Under the middle of a small ducted drone hang a flight controller and a receiver, only 5 mm in plan from the spinning blades. Design the cover, 50 a year.

Datum: craft centre on the frame plate's underside, x left, y rear; the ground is 22.5 mm below.

- Plate: M2 clearance holes at 24.3 on both axes. The screws come from above and reach 2.5 mm below the plate.
- Rotor axes at (±37.1, ±37.1), in ducts of 33.7 mm radius. The cover's sides should continue these ducts.
- Flight controller: 31.5 mm square with corners of 3 mm radius, 1.6 mm thick, turned 45 degrees, underside 6.1 mm down. Plugs up to 6 mm wide enter beneath it from rear left and front right, down to 9 mm.
- A USB plug, 10.6 × 8.5, comes from below, 12.4 mm from the centre toward the rear right, with a boot button beside it.
- Receiver, 18 × 11 × 3, taped inside at the bottom.

It gets knocked in crashes. The boards need air.

The ducts give the plan: a 55 mm square with four hollows of 33.7 mm radius, which leaves a star with its points on the axes. The wall is 1 mm, so its inside lies 17.8 mm from the centre on the diagonals, 2 mm clear of the board's edges.

PA12 printed from powder suits the thin, curved walls, which give in a crash and spring back. It prints floor down.

The tub is 20.4 mm deep and stops 2.1 mm above the ground. Each point holds a boss only 5 mm high, with a 3.8 mm deep hole for a melted-in M2 insert; a boss to the floor would add weight and take room.

Two notches, 12 mm wide and 9.5 mm deep from the rim, let the camera's and transmitter's plugs in with the tub fitted. A 16 × 9.4 mm floor window passes the USB plug and a pin for the boot button. Two 16 × 2 mm slots let air in.

The model, in FreeCAD:

```python
"""Electronics tub. Origin: the middle of the floor's underside."""

import FreeCAD as App
import Part
from FreeCAD import Vector

WHEELBASE = 105
ARM = WHEELBASE / 2
PLATE_T, PLATE_TOP = 2.5, 25
PLATE_UNDER = PLATE_TOP - PLATE_T
ROTORS = [(-1, 1, 1, 20), (-1, -1, -1, 42), (1, 1, -1, 3), (1, -1, 1, 3)]
INSERT_D = 3
INSERT_HOLE_L = 3.8
LEAD_IN = 0.3  # at the inserts' holes
DUCT_R = 33.7
TUB_FLOOR_Z, TUB_WALL, TUB_TIP, TUB_TIP_R = 2.1, 1, 27.5, 3.3
TUB_H = PLATE_UNDER - TUB_FLOOR_Z
TUB_SCREW_R, TUB_BOSS_R, TUB_BOSS_H = 24.3, 21.5, 5
TUB_NOTCH_W, TUB_NOTCH_H = 12, 9.5  # the plugs of transmitter and camera go in through these
VENT, VENT_ROWS = (16, 2), (-10.5, -14)
USB_Y, USB_WINDOW, USB_WINDOW_R = 12.4, (16, 9.4), 2  # a straight micro-B plug (grip 10.6 x 8.5) comes up through the floor, beside the boot button
STACK_TURN = 45
ORIGIN, Z = Vector(0, 0, 0), Vector(0, 0, 1)


def on_cross(radius):
    return [(radius, 0), (-radius, 0), (0, radius), (0, -radius)]


def fillet_upright(shape, radius):
    edges = [e for e in shape.Edges if e.BoundBox.ZLength > 0.5 * shape.BoundBox.ZLength]
    return shape.makeFillet(radius, edges)


def star(inset):
    """The tub's outline, moved inwards by inset, as a block of the tub's height."""
    tip = TUB_TIP - inset
    block = Part.makeBox(2 * tip, 2 * tip, TUB_H, Vector(-tip, -tip, 0))
    for i in range(len(ROTORS)):
        duct = Part.makeCylinder(DUCT_R + inset, TUB_H + 2, Vector(ARM, 0, -1))
        block = block.cut(duct.rotated(ORIGIN, Z, 45 + i * 360 / len(ROTORS)))
    return fillet_upright(block, TUB_TIP_R - inset)


def slot(length, width, height, y):
    """A slot along x, centred on (0, y)."""
    straight = length - width
    body = Part.makeBox(straight, width, height, Vector(-straight / 2, y - width / 2, 0))
    ends = [Part.makeCylinder(width / 2, height, Vector(x, y, 0)) for x in (-straight / 2, straight / 2)]
    return body.multiFuse(ends).removeSplitter()


room = star(TUB_WALL).translated(Vector(0, 0, TUB_WALL))
for i in range(4):  # a boss for an insert in each corner
    boss = Part.makeBox(TUB_TIP - TUB_BOSS_R, TUB_TIP, TUB_BOSS_H + 2 * TUB_WALL,
                        Vector(TUB_BOSS_R, -TUB_TIP / 2, TUB_H - TUB_BOSS_H))
    room = room.cut(boss.rotated(ORIGIN, Z, i * 90))

tub = star(0).cut(room)

for x, y in on_cross(TUB_SCREW_R):
    tub = tub.cut(Part.makeCylinder(INSERT_D / 2, INSERT_HOLE_L, Vector(x, y, TUB_H - INSERT_HOLE_L)))
    tub = tub.cut(Part.makeCone(INSERT_D / 2, INSERT_D / 2 + LEAD_IN, LEAD_IN, Vector(x, y, TUB_H - LEAD_IN)))

for turn in (STACK_TURN, STACK_TURN + 180):
    notch = Part.makeBox(4 * TUB_WALL, TUB_NOTCH_W, TUB_NOTCH_H,
                         Vector(ARM - DUCT_R - 2 * TUB_WALL, -TUB_NOTCH_W / 2, TUB_H - TUB_NOTCH_H))
    tub = tub.cut(notch.rotated(ORIGIN, Z, turn))

openings = [slot(*VENT, TUB_WALL, row) for row in VENT_ROWS]
window = Part.makeBox(*USB_WINDOW, TUB_WALL, Vector(-USB_WINDOW[0] / 2, USB_Y - USB_WINDOW[1] / 2, 0))
openings.append(fillet_upright(window, USB_WINDOW_R))
for opening in openings:
    tub = tub.cut(opening.rotated(ORIGIN, Z, STACK_TURN))

result = tub.removeSplitter()
Part.show(result)
```
